A knee exerciser's calf adjusts in length, and this bar is the sliding half on the near side. It runs over a T-shaped guide 114 mm long, with a head 25.5 x 8 mm and a neck 17.5 mm wide; the guide's foot end lies 12 mm short of the ankle axis at the shortest setting and 232 mm short at the longest, in 10 mm steps. A groove in the head's face toward the bar's web, 5 mm wide and 2.25 mm deep, runs from the guide's knee end to 67 mm from its foot end and gives a stop screw room. A 4 mm latch pin crosses the bar 11 mm above its centre line, 28 mm short of the ankle at the shortest setting, and moves 5 mm toward the centre to release. An 8 mm leg plate lies against the bar's back from 20 mm before the ankle axis to 60 mm beyond. One bar may have to hold 500 N lengthwise, and about 20 N m bends it where it leaves the guide; we need 1,000 a year.

A lipped channel wraps the T and is the same all along, so it is extruded in 6063: 32 x 15 mm, with a 4 mm web, 3 mm flanges and 2.5 mm lips. The guide has 0.25 mm of play on each face. Bending is light, about 13 MPa even with the lips notched.

The lips do the latching. Each is 4 mm high, exactly where the pin sits, so the pin's 5 mm stroke clears it. I mill 23 notches, 4.2 mm wide and 10 mm apart. At 500 N the pin presses on 4 x 2.5 mm of lip, or 50 MPa.

The bar reaches far enough toward the knee to keep 77 mm of guide inside at the longest setting. An M4 hole near that end takes a stop screw.

Three 5.5 mm holes through the web fix the leg plate. The first is placed so that its screw head stops the guide 1 mm past the shortest notch, which saves a second stop. The foot end is mitred at 35°.

The model, in FreeCAD:

```python
"""Near calf bar.

x runs toward the foot, with the ankle axis at x = 254; y is up from the bar's centre line, z from the web's back toward the guide.
The guide and the latch are placed as they stand 20 mm above the shortest setting."""

import math

import FreeCAD as App
import Part
from FreeCAD import Vector

NOTCH_PITCH, OVERRUN = 10, 1  # a slide runs this far past its last notch
CALF_SETTINGS = (-20, 200)  # calves of 320 to 540
CALF_TRAVEL = (CALF_SETTINGS[0] - OVERRUN, CALF_SETTINGS[1] + OVERRUN)

CHANNEL_H, CHANNEL_D, CHANNEL_WEB, CHANNEL_FLANGE = 32, 15, 4, 3
LIP_H, LIP_T = 4, 2.5
NOTCH_W = 4.2
LATCH_ARM = 38

CALF_BAR_ENDS, CALF_BAR_MITRE = (-55, 314), 35
CALF_LEVER = 168
GUIDE_ENDS = (108, 222)
CALF_STOP_U, CALF_BAR_SCREWS = -48, (GUIDE_ENDS[1] - CALF_TRAVEL[0] + 8.5 / 2, 276, 306)  # the first head is the short stop
CLEARANCE = {5: 5.5}


def bore(x, d, depth):
    """A hole that goes down from the web's inner face."""
    return Part.makeCylinder(d / 2, depth, Vector(x, 0, CHANNEL_WEB - depth))


def channel(start, length):
    """The lipped channel along x, with its web's back at z = 0."""
    half, inside = CHANNEL_H / 2, CHANNEL_H / 2 - CHANNEL_FLANGE
    opening = inside - LIP_H
    body = Part.makeBox(length, CHANNEL_H, CHANNEL_D, Vector(start, -half, 0))
    body = body.cut(Part.makeBox(length, 2 * inside, CHANNEL_D - LIP_T - CHANNEL_WEB, Vector(start, -inside, CHANNEL_WEB)))
    body = body.cut(Part.makeBox(length, 2 * opening, LIP_T, Vector(start, -opening, CHANNEL_D - LIP_T)))
    for y, z, radius in [(half, 0, 2), (half, CHANNEL_D, 1), (opening, CHANNEL_D, 0.4)]:
        edges = [e for e in body.Edges if abs(abs(e.CenterOfMass.y) - y) < 1e-4 and abs(e.CenterOfMass.z - z) < 1e-4]
        body = body.makeFillet(radius, edges)
    return body


def notches(latch, settings, way):
    return [latch + way * step for step in range(settings[0], settings[1] + 1, NOTCH_PITCH)]


def notch_slots(places):
    """Cuts across both lips, so that a notched length suits either side until its end is mitred."""
    reach = CHANNEL_H / 2 - CHANNEL_FLANGE
    r, z = NOTCH_W / 2, CHANNEL_D - LIP_T
    y = reach - r
    slots = []
    for x in places:
        a, b = Vector(x + r, y, z), Vector(x - r, y, z)
        c, d = Vector(x - r, -y, z), Vector(x + r, -y, z)
        outline = Part.Wire([
            Part.Arc(a, Vector(x, reach, z), b).toShape(),
            Part.LineSegment(b, c).toShape(),
            Part.Arc(c, Vector(x, -reach, z), d).toShape(),
            Part.LineSegment(d, a).toShape(),
        ])
        slots.append(Part.Face(outline).extrude(Vector(0, 0, LIP_T)))
    return slots


CALF_NOTCHES = notches(CALF_LEVER + LATCH_ARM, CALF_SETTINGS, -1)


def make_near_calf_bar():
    start, end = CALF_BAR_ENDS
    slant = CHANNEL_H * math.tan(math.radians(CALF_BAR_MITRE))
    bar = channel(start, end + slant - start)
    corners = [Vector(end - slant, CHANNEL_H, 0), Vector(end + slant, -CHANNEL_H, 0), Vector(end + 2 * slant, CHANNEL_H, 0)]
    mitre = Part.Face(Part.makePolygon(corners + corners[:1])).extrude(Vector(0, 0, CHANNEL_D))
    bar = bar.cut(mitre)
    bar = bar.cut(notch_slots(CALF_NOTCHES))
    holes = [bore(CALF_STOP_U, 4, CHANNEL_WEB)]
    holes += [bore(x, CLEARANCE[5], CHANNEL_WEB) for x in CALF_BAR_SCREWS]
    return bar.cut(holes).removeSplitter()


result = make_near_calf_bar()
Part.show(result)
```
